Rotor vibration must not reach a drone's camera, so the whole camera mount hangs on rubber. This part is the lower side of that suspension. Datum: the pan axis; x right, y forward.
- Four ball dampers, 18 mm across, at x ±42, y ±30. Each snaps in by a groove 8 mm in diameter and 2 mm wide.
- Below hangs the pan motor, 42 mm across, on four M3 screws on a 20 mm circle, at 45° to the axes. Leads pass up through its 7 mm bore.
- An M3 stop screw stands at (0, 26).
- Two 1 mm safety cords tie on at x ±34, y 0.
- It carries 0.8 kg and 0.2 N m about the pan axis.
- Room: 120 x 100 mm. Outdoors; 150 a year.

The dampers' grooves call for a plate 2 mm thick. The load of 0.8 kg is small, so phenolic laminate will do: it is light, and a router cuts the outline and every hole in one setting, which keeps the damper holes true to the pan axis.

The plate measures 104 x 80 mm. Its corners have a 10 mm radius about the damper centres, so it ends 1 mm outside the rubber balls and gives each a full seat. The damper holes are 8 mm, to fit the bottom of the groove.

In the middle are an 8 mm eye for the leads and four 3.4 mm holes for the motor. The stop screw has a 3.4 mm hole at 26 mm, beyond the motor's 21 mm radius. Two 3 mm holes take the cords, which hold the camera if a damper tears.

CAD program (CadQuery, mm):

```python
"""Gimbal hanging plate."""

import math
import cadquery as cq

SHEET = 2
CLEAR = {3: 3.4, 4: 4.5, 5: 5.5}  # clearance holes
DAMPERS = (84, 60)
DAMPER_D = 18
DAMPER_HOLE = 8
G_MOTOR_PCD = 20
G_EYE = 8
PAN_STOP_R = 26


def sin(degrees):
    return math.sin(math.radians(degrees))


def cos(degrees):
    return math.cos(math.radians(degrees))


def polar(r, degrees):
    return r * cos(degrees), r * sin(degrees)


def corners(length, width):
    return [(x * length / 2, y * width / 2) for x, y in ((1, 1), (-1, 1), (-1, -1), (1, -1))]


def bolt_square(pcd):
    return [polar(pcd / 2, a) for a in range(45, 360, 90)]


TETHER_SPOTS = [(side * (DAMPERS[0] / 2 - 8), 0) for side in (1, -1)]


def motor_face_holes():
    return (
        cq.Workplane("XY")
        .circle(G_EYE / 2)
        .extrude(SHEET)
        .pushPoints(bolt_square(G_MOTOR_PCD))
        .circle(CLEAR[3] / 2)
        .extrude(SHEET)
    )


result = (
    cq.Workplane("XY")
    .rect(DAMPERS[0] + DAMPER_D + 2, DAMPERS[1] + DAMPER_D + 2)
    .extrude(SHEET)
    .edges("|Z")
    .fillet(DAMPER_D / 2 + 1)
    .cut(motor_face_holes())
)
for spots, d in ((corners(*DAMPERS), DAMPER_HOLE), (TETHER_SPOTS, 3), ([(0, PAN_STOP_R)], CLEAR[3])):
    result = result.cut(cq.Workplane("XY").pushPoints(spots).circle(d / 2).extrude(SHEET))
```
